This piece links the handlebar of a small tricycle to its fork and sets the bar's height. Work along the steering axis, up from the front axle.

It slides in the fork's shaft, whose bore is 22.2 mm and whose mouth, at 296 mm, is squeezed shut by a clamp. The tyre's top is at 125 mm. The handlebar is a 22.2 mm tube lying crosswise, welded on; at the normal setting its axis lies at 372 mm, 30 mm ahead of the steering axis. From there it must rise at least 80 mm with 2.5 of your diameters still in the shaft, and the carer must see when that limit is reached.

A child may pull one grip backward with 100 N, 168 mm from the middle. Sweat, rain and grease; 400 a year.

To slide in a 22.2 mm bore and be gripped by it, the stem is a 22 × 1.5 mm mild steel tube. The sliding part can't keep a coat of paint, so it is masked and greased.

Its foot lies at 150 mm, 25 mm above the tyre. That puts 146 mm in the shaft, and less 2.5 diameters, 55 mm, the bar can rise 91 mm. A 3 mm hole 55 mm from the foot appears at the mouth when that limit is reached. It is on the left side, where a backward pull hardly bends the tube.

Fully raised, the bar stands 167 mm above the mouth. The pull gives 16.7 Nm of bending and 16.8 Nm of twist there: 36 and 18 MPa, together 48 MPa.

One bend, with a 66 mm radius or three diameters, leads forward to the bar, and the end is coped to it. The bend starts 18 mm above the mouth, so the bar can also go down.

CAD program (CadQuery, mm):

```python
"""Stem."""

import math

import cadquery as cq

MARK_D = 3
STEM = (22, 1.5)
BAR = (22.2, 1.5)
STEM_FOOT, STEM_KNEE, STEM_R, BAR_AT, BAR_REACH = 150, 340, 66, 372, 30
STEM_MARK = STEM_FOOT + 2.5 * STEM[0]
STEM_PATH = [(0, STEM_FOOT), (0, STEM_KNEE), (-0.9 * BAR_REACH, BAR_AT - 0.1 * (BAR_AT - STEM_KNEE))]  # ends short of the bar's axis: blunt lips

d, wall = STEM
foot, knee, tip = STEM_PATH

# the bend starts and ends at the same distance from the knee
dx, dz = tip[0] - knee[0], tip[1] - knee[1]
length = math.hypot(dx, dz)
setback = STEM_R * math.tan(math.acos(dz / length) / 2)
bend_end = (knee[0] + setback * dx / length, knee[1] + setback * dz / length)

path = (
    cq.Workplane("XZ")
    .moveTo(*foot)
    .lineTo(knee[0], knee[1] - setback)
    .tangentArcPoint(bend_end, relative=False)
    .lineTo(*tip)
)

blank = (
    cq.Workplane("XY", origin=(0, 0, STEM_FOOT))
    .circle(d / 2)
    .circle(d / 2 - wall)
    .sweep(path)
)

cope = (
    cq.Workplane("XZ", origin=(-BAR_REACH, 0, BAR_AT))
    .circle(BAR[0] / 2)
    .extrude(50, both=True)
)

mark = (
    cq.Workplane("XZ", origin=(0, 0, STEM_MARK))
    .circle(MARK_D / 2)
    .extrude(20)
)

result = blank.cut(cope).cut(mark)
```
